- Rotor of a reversible six-vane air motor that drives an impact mechanism; up to about 10,000 rev/min.
- Datum: the cylinder's front end; distances rearward.
- Cylinder: 30 mm bore, its centre 2 mm below the rotor's axis, 32 mm long between flat end plates with 12.2 mm shaft holes.
- Bearings: 10 mm bore, 6 mm wide, at −10 to −4 and 35 to 41 mm. The rear one alone must locate the rotor lengthwise; a 0.5 mm shim under its outer ring, picked or lapped to 0.01 mm, centres the rotor between the end plates.
- Vanes: 1.85 mm thick, 8.7 mm deep at the middle, inner edge an arc of 40 mm radius.
- Drive: the cam's blind socket, 8 mm across flats with 0.8 mm corner radii, from −13 to −20 mm. A spacer with a 10.2 mm bore fills −13 to −10 mm.
- Peak torque at the drive: 25 N m with each blow.
- Oily air at 6.3 bar. 2,000 a year.

The repeated 25 N m decides the steel: 42CrMo4, turned, milled, slotted, hardened, then ground on journals and drum.

The drum is 25.85 mm across, which leaves 0.075 mm to the bore at the top, and 31.92 mm long, for 0.04 mm at each end plate. Six 2 mm slots are cut with an 80 mm saw, whose arc suits the vanes. They reach to 4 mm radius in the middle but only 7.3 mm at the drum's ends, so the 12 mm shoulders stay whole.

The rear journal is 10.004 mm, tight in its bearing and seated against a shoulder. The front one is 9.992 mm and slides, with 0.3 mm before its shoulder, so push from the front doesn't reach the rotor.

The drive is a hexagon 7.9 mm across flats. Its corners are turned to 8.8 mm to clear the socket's radii, and the flats run out with a 1 mm radius inside the spacer. As a 7.9 mm round it sees about 258 MPa.

CAD program (FreeCAD, mm):

```python
"""Rotor."""

import FreeCAD as App
import Part
from FreeCAD import Vector

END_PLAY = 0.1
SLIP = 0.1
EDGE = 0.3
ROOM = 0.6
LEAD_L = 0.7
MOTOR_PROUD = 0.05  # how far the rear end plate stands out of the tool's body
BODY_L = 47.5
BORE_D = 30
ECCENTRIC = 2
CYLINDER_L = 32
FRONT_PLATE_T = 10
REAR_PLATE_T = 9
BEARING_BORE = 10
BEARING_W = 6
REAR_JOURNAL_D, FRONT_JOURNAL_D, FLOAT = BEARING_BORE + 0.004, BEARING_BORE - 0.008, 0.3
CYLINDER_X = BODY_L + MOTOR_PROUD - REAR_PLATE_T - CYLINDER_L
BEARING_X = CYLINDER_X - FRONT_PLATE_T
ROTOR_D, ROTOR_SHOULDER_D, ROTOR_END_PLAY = BORE_D - 2 * ECCENTRIC - 0.15, 12, 0.04
VANES = 6
SLOT_W = 2
SLOT_ROOT = 4
SAW_D = 80
DRIVE_HEX, DRIVE_L, DRIVE_ROOT_R, DRIVE_DEPTH = 8, 8, 1, 7
DRIVE_CORNER_D = 8.8
REAR_SPACER_T = 3
FRAME_L = 30
FRAME_FRONT_T = 6.5
WINDOW_L = 19.5
FRAME_X = BEARING_X - REAR_SPACER_T - END_PLAY - FRAME_L
WINDOW_X = FRAME_X + FRAME_FRONT_T
CAM_T = 7
CHIP_ROOM = 0.5
CAM_L = CAM_T + FRAME_L - FRAME_FRONT_T - WINDOW_L + 2 * END_PLAY  # the cam's hub bears on the spacer
CAM_X = WINDOW_X + WINDOW_L - END_PLAY - CAM_T
ORIGIN, AXIS = Vector(0, 0, 0), Vector(0, 0, 1)


def turned(outline):
    """Revolves (diameter, z) points about Z."""
    points = [Vector(d / 2, 0, z) for d, z in outline]
    half = Part.Face(Part.makePolygon(points + points[:1]))
    return half.revolve(ORIGIN, AXIS, 360)


DRIVE_AT = CAM_X + CAM_L - DRIVE_DEPTH + CHIP_ROOM - CYLINDER_X
ROTOR_STEPS = [(FRONT_JOURNAL_D, DRIVE_AT, BEARING_W - FRONT_PLATE_T + FLOAT),
               (ROTOR_D, ROTOR_END_PLAY, CYLINDER_L - ROTOR_END_PLAY),
               (REAR_JOURNAL_D, CYLINDER_L + REAR_PLATE_T - BEARING_W, CYLINDER_L + REAR_PLATE_T - ROOM)]
DRIVE_TIP = [(DRIVE_HEX - 2 * EDGE, DRIVE_AT), (DRIVE_CORNER_D, DRIVE_AT + LEAD_L),
             (DRIVE_CORNER_D, DRIVE_AT + DRIVE_L - DRIVE_ROOT_R), (FRONT_JOURNAL_D, DRIVE_AT + DRIVE_L - EDGE)]

front, drum, rear = ROTOR_STEPS
# The seam of the drive end lies in a flat, so that it splits no corner
drive = turned([
    (0, DRIVE_AT), *DRIVE_TIP, (FRONT_JOURNAL_D, front[2]), (0, front[2]),
]).rotated(ORIGIN, AXIS, 30)
rotor = turned([
    (0, front[2]),
    (ROTOR_SHOULDER_D, front[2]), (ROTOR_SHOULDER_D, drum[1]),
    (ROTOR_D, drum[1]), (ROTOR_D, drum[2]),
    (ROTOR_SHOULDER_D, drum[2]), (ROTOR_SHOULDER_D, rear[1]),
    (REAR_JOURNAL_D, rear[1]), (REAR_JOURNAL_D, rear[2] - EDGE),
    (REAR_JOURNAL_D - 2 * EDGE, rear[2]), (0, rear[2]),
])

# Flats of the drive hexagon
flat = Part.makeBox(4, DRIVE_HEX, 2 * DRIVE_L,
                    Vector((DRIVE_HEX - SLIP) / 2, -DRIVE_HEX / 2, DRIVE_AT - DRIVE_L))
flat = flat.makeFillet(DRIVE_ROOT_R, [e for e in flat.Edges if abs(e.tangentAt(e.FirstParameter).y) > 0.9])
for angle in range(30, 360, 60):
    drive = drive.cut(flat.rotated(ORIGIN, AXIS, angle))

# Vane slots, cut with a round saw
saw = Part.makeCylinder(SAW_D / 2, SLOT_W,
                        Vector(SLOT_ROOT + SAW_D / 2, -SLOT_W / 2, CYLINDER_L / 2), Vector(0, 1, 0))
for k in range(VANES):
    rotor = rotor.cut(saw.rotated(ORIGIN, AXIS, k * 360 / VANES))

result = rotor.fuse(drive)
Part.show(result)
```
